An LC plug needs a rear half that closes its housing, backs up its ferrule and lets a finger work its latch, with neighbouring plugs 6.25 mm away. From the plug's front, the housing ends at 12.1 mm and has a socket 3.4 mm square at 5.2 mm, opening to 3.52 mm at its rear, with a 1.8 mm slit in its roof and side windows 1.9 mm high from 8.3 to 9.5 mm; a flange with its shoulder at 5.6 mm must be free to move back 0.9 mm, a 2.45 mm spring runs from there to 12.8 mm, where a grooved 3.0 mm brass post begins that carries the cord and is knurled from 15.2 to 17.6 mm, and the latch's 2.3 mm wide arm ends at 13.8 mm, 5.2 to 6.3 mm above the axis, and must go down just 16 degrees about a point 5.3 mm from the front and 3.3 mm above the axis. It passes 56 N from post to housing indoors, must be flame-retardant, and is needed 1,000,000 times a year.

I mould this body straight over the brass post, so that the post's grooves and knurl lock the two together without another joint. Flame-retardant PA6 suits both the thin nose and the moving trigger.

The nose fills the socket with 0.05 mm of play a side and ends at 6.5 mm, where it stops the flange. Its key shuts the slit. Barbs fill the windows with square rear faces; they are lower toward the socket's floor, where the walls give least. On about 1.22 mm² of flat face, 56 N makes 46 MPa, which is close to the yield of moist PA6, so the snap needs a pull test.

The 5.6 mm square block leaves 0.65 mm to the next plug. The trigger's leaf is 0.6 mm thick and 4.5 mm long, on a 0.75 mm foot that stands in a relief of the block and so has more length to bend. Four ribs give the finger grip. A pad in front of the block stops the latch's arm.

The model, in FreeCAD:

```python
"""LC rear body."""

from math import cos, radians, sin, tan
import FreeCAD as App
import Part
from FreeCAD import Vector

DRAFT, EDGE, SLIT_R = 0.5, 0.2, 0.7
TAIL_LEAD = 0.6
LC_FRAME, LC_FRAME_R, LC_FRAME_L = 4.47, 0.4, 12.1
LC_ARM_W = 2.3
LC_WINDOW_Z, LC_WINDOW_L, LC_WINDOW_H = 8.9, 1.2, 1.9
LC_POCKET = 3.4
LC_POCKET_R = 0.15
LC_POCKET_FROM = 5.2
LC_SLIT = 1.8
LC_PLAY = 0.1
LC_TRAVEL = 0.9
LC_SPRING_FROM = 5.6
LC_SPRING_TO = 12.8
LC_BLOCK, LC_BLOCK_R, LC_BLOCK_FROM, LC_BLOCK_TO = 5.6, 0.9, 14.4, 19.8
TRIGGER_T = 0.6
TRIGGER_L = 4.5
TRIGGER_ANGLE = 43
TRIGGER_KNEE = 3.0
TRIGGER_RIBS = 4
TRIGGER_PAD = [(16.4, 6.3), (15.2, 7.2), (14.2, 7.5), (12.8, 7.5), (12.8, 6.3), (13.1, 6.35), (13.6, 6.8), (14.3, 6.8), (15.6, 5.45)]
RELIEF_FROM, RELIEF_FLOOR, RELIEF_R, TRIGGER_FOOT_T, TRIGGER_KNEE_R = 18.2, 2.0, 0.4, 0.75, 1.0
TRIGGER_W, TRIGGER_FOOT_W, TRIGGER_TAPER_FROM, LATCH_STOP_FROM = 2.0, 5.0, 14.2, 13.4
LC_NOSE_FROM, LC_SPRING_BORE, LC_BARB, LC_BARB_LOW = LC_SPRING_FROM + LC_TRAVEL, 2.6, 0.48, 0.25
LC_POST_D = 3.0
LC_POST_TO = 25.9
LC_GROOVES = (14.0, 18.0, 22.6, 24.2)
GROOVE_W = 0.8
GROOVE_DEPTH = 0.2
LC_TAIL_D = 1.9
LC_TAIL_TO = 29.0

X, Y, Z = Vector(1, 0, 0), Vector(0, 1, 0), Vector(0, 0, 1)


def flare(length):
    """What the draft adds to a width over this length."""
    return 2 * length * tan(radians(DRAFT))


def outline_face(points):
    return Part.Face(Part.makePolygon(points + points[:1]))


def edges_along(shape, axis):
    return [e for e in shape.Edges if abs(e.tangentAt(e.FirstParameter).dot(axis)) > 1 - 1e-6]


def turned(*outline):
    points = [Vector(d / 2, 0, z) for d, z in outline]
    return outline_face(points).revolve(Vector(0, 0, 0), Z, 360)


def core(*outline):
    """A round solid that is closed at both ends."""
    return turned((0, outline[0][1]), *outline, (0, outline[-1][1]))


def tube(d, bore, start, end):
    return turned((bore, start), (d, start), (d, end), (bore, end))


def slit(width, start, end):
    """It widens by the draft, and its closed end is rounded so that it doesn't tear."""
    front, rear = width / 2, (width + flare(end - start)) / 2
    points = [(start, -front), (end, -rear), (end, rear), (start, front)]
    solid = outline_face([Vector(x, 0, z) for z, x in points]).extrude(Y * (LC_FRAME / 2))
    closed_end = [e for e in edges_along(solid, Y) if abs(e.CenterOfMass.z - start) < 1e-6]
    return solid.makeFillet(SLIT_R, closed_end)


def rounded_square(side, radius, z):
    c = side / 2 - radius
    arcs = [
        Part.makeCircle(radius, Vector(x, y, z), Z, angle, angle + 90)
        for x, y, angle in ((c, c, 0), (-c, c, 90), (-c, -c, 180), (c, -c, 270))
    ]
    edges = []
    for k, arc in enumerate(arcs):
        last = arcs[k - 1]
        edges += [Part.makeLine(last.valueAt(last.LastParameter), arc.valueAt(arc.FirstParameter)), arc]
    return Part.Wire(edges)


def lc_socket(start, end, play=0):
    """The square socket with the slit in its roof, which lets it spread over the barbs; less the play, the nose and key that fill both."""
    sections = []
    for z in (start, end):
        side = LC_POCKET + flare(z - LC_POCKET_FROM) - play
        sections.append(rounded_square(side, LC_POCKET_R, z))
    socket = Part.makeLoft(sections, True)
    key = slit(LC_SLIT - play, start, end)
    return socket.fuse(key)


def lc_spring_room():
    return core((LC_SPRING_BORE + flare(LC_SPRING_TO - LC_NOSE_FROM), LC_NOSE_FROM), (LC_SPRING_BORE, LC_SPRING_TO))


def lc_trigger():
    """A leaf that narrows from its foot to the crest of the ribbed pad; the pad's nose lies over the latch."""
    slope = radians(TRIGGER_ANGLE)

    def leaf(along, deep):
        return (LC_BLOCK_TO - along * cos(slope) - deep * sin(slope),
                TRIGGER_KNEE + along * sin(slope) - deep * cos(slope))

    inside = (TRIGGER_FOOT_T - TRIGGER_T * sin(slope)) / cos(slope)
    knee, top, under, hollow = leaf(0, 0), leaf(TRIGGER_L, 0), leaf(TRIGGER_L, TRIGGER_T), leaf(inside, TRIGGER_T)
    root, bed = (hollow[0], RELIEF_FLOOR), RELIEF_FLOOR - EDGE

    points = [(LC_BLOCK_TO, bed), knee, top, *TRIGGER_PAD, under, hollow, root, (RELIEF_FROM, RELIEF_FLOOR), (RELIEF_FROM, bed)]
    trigger = outline_face([Vector(-TRIGGER_FOOT_W / 2, y, z) for z, y in points]).extrude(X * TRIGGER_FOOT_W)
    for (z, y), radius in ((root, RELIEF_R), (hollow, TRIGGER_KNEE_R), (knee, TRIGGER_KNEE_R)):
        corner = [e for e in trigger.Edges if e.CenterOfMass.distanceToPoint(Vector(0, y, z)) < 1e-5]
        trigger = trigger.makeFillet(radius, corner)

    (z0, y0), (z1, y1) = TRIGGER_PAD[:2]
    steps = [(k + 0.5) / TRIGGER_RIBS for k in range(TRIGGER_RIBS)]
    ribs = [
        Part.makeCylinder(0.15, TRIGGER_FOOT_W, Vector(-TRIGGER_FOOT_W / 2, y0 + t * (y1 - y0), z0 + t * (z1 - z0)), X)
        for t in steps
    ]

    half = [(0, TRIGGER_W / 2), (TRIGGER_TAPER_FROM, TRIGGER_W / 2), (hollow[0], TRIGGER_FOOT_W / 2), (LC_BLOCK_TO, TRIGGER_FOOT_W / 2)]
    outline = half + [(z, -x) for z, x in reversed(half)]
    plan = outline_face([Vector(x, 0, z) for z, x in outline]).extrude(Y * (2 * LC_BLOCK))
    return trigger.multiFuse(ribs).common(plan)


def lc_barbs():
    """They fill the windows, and are lower toward the floor, where the housing's walls give least."""
    catch, half = LC_WINDOW_Z + LC_WINDOW_L / 2, (LC_WINDOW_H - LC_PLAY) / 2
    wall = (LC_POCKET + flare(catch - LC_POCKET_FROM)) / 2
    barbs = Part.makeBox(2 * (wall + LC_BARB), 2 * half, LC_WINDOW_L,
                         Vector(-wall - LC_BARB, -half, LC_WINDOW_Z - LC_WINDOW_L / 2))
    barbs = barbs.makeFillet(EDGE, edges_along(barbs, X))
    ramp = [(catch, wall + LC_BARB), (catch - 2 * EDGE, wall + LC_BARB), (catch - LC_WINDOW_L, wall - LC_PLAY)]
    outline = ramp + [(z, -x) for z, x in reversed(ramp)]
    plan = outline_face([Vector(x, -half, z) for z, x in outline]).extrude(Y * (2 * half))
    flank = [(wall + LC_BARB_LOW, -half), (wall + LC_BARB, 0), (wall + LC_BARB, half)]
    outline = flank + [(-x, y) for x, y in reversed(flank)]
    front = outline_face([Vector(x, y, 0) for x, y in outline]).extrude(Z * catch)
    return barbs.common(plan).common(front)


def lc_post_body():
    """Grooves hold it in the plastic and under the crimp; the knurl that holds it against turning isn't drawn. The tail goes inside the cord's jacket."""
    post = core((LC_POST_D, LC_SPRING_TO), (LC_POST_D, LC_POST_TO - EDGE), (LC_POST_D - 2 * EDGE, LC_POST_TO),
                (LC_TAIL_D, LC_POST_TO), (LC_TAIL_D, LC_TAIL_TO - TAIL_LEAD), (LC_TAIL_D - TAIL_LEAD / 2, LC_TAIL_TO))
    for z in LC_GROOVES:
        post = post.cut(tube(LC_POST_D, LC_POST_D - 2 * GROOVE_DEPTH, z, z + GROOVE_W))
    return post


def rounded_block(size, radius, start, edge):
    block = Part.makeBox(size, size, LC_BLOCK_TO - start, Vector(-size / 2, -size / 2, start))
    block = block.makeFillet(radius, edges_along(block, Z))
    bottom = [e for e in block.Edges if all(abs(v.Z - start) < 1e-6 for v in e.Vertexes)]
    return block.makeChamfer(edge, bottom)


neck = LC_FRAME_L + LC_PLAY  # short of the housing, so that the barbs can click in
body = rounded_block(LC_BLOCK, LC_BLOCK_R, LC_BLOCK_FROM, 0.3).fuse(rounded_block(LC_FRAME, LC_FRAME_R, neck, EDGE / 2))  # block and neck
body = body.fuse(lc_socket(LC_POCKET_FROM + LC_PLAY, neck + EDGE, LC_PLAY))  # nose, whose end stops the flange; its key runs on to shut the slit
body = body.cut(Part.makeBox(LC_FRAME, LC_POCKET + LC_PLAY, LC_NOSE_FROM, Vector(-LC_FRAME / 2, -(LC_POCKET + LC_PLAY) / 2, 0)))
body = body.fuse(lc_barbs())
# stops the latch's arm when it has gone down 16 degrees
body = body.fuse(Part.makeBox(LC_ARM_W, LC_BLOCK / 2, RELIEF_FROM - LATCH_STOP_FROM, Vector(-LC_ARM_W / 2, 0, LATCH_STOP_FROM)))
body = body.cut(Part.makeBox(LC_BLOCK, LC_BLOCK, LC_BLOCK, Vector(-LC_BLOCK / 2, RELIEF_FLOOR, RELIEF_FROM)))
body = body.fuse(lc_trigger())
body = body.cut(lc_spring_room()).cut(lc_post_body())

result = body.removeSplitter()
Part.show(result)
```
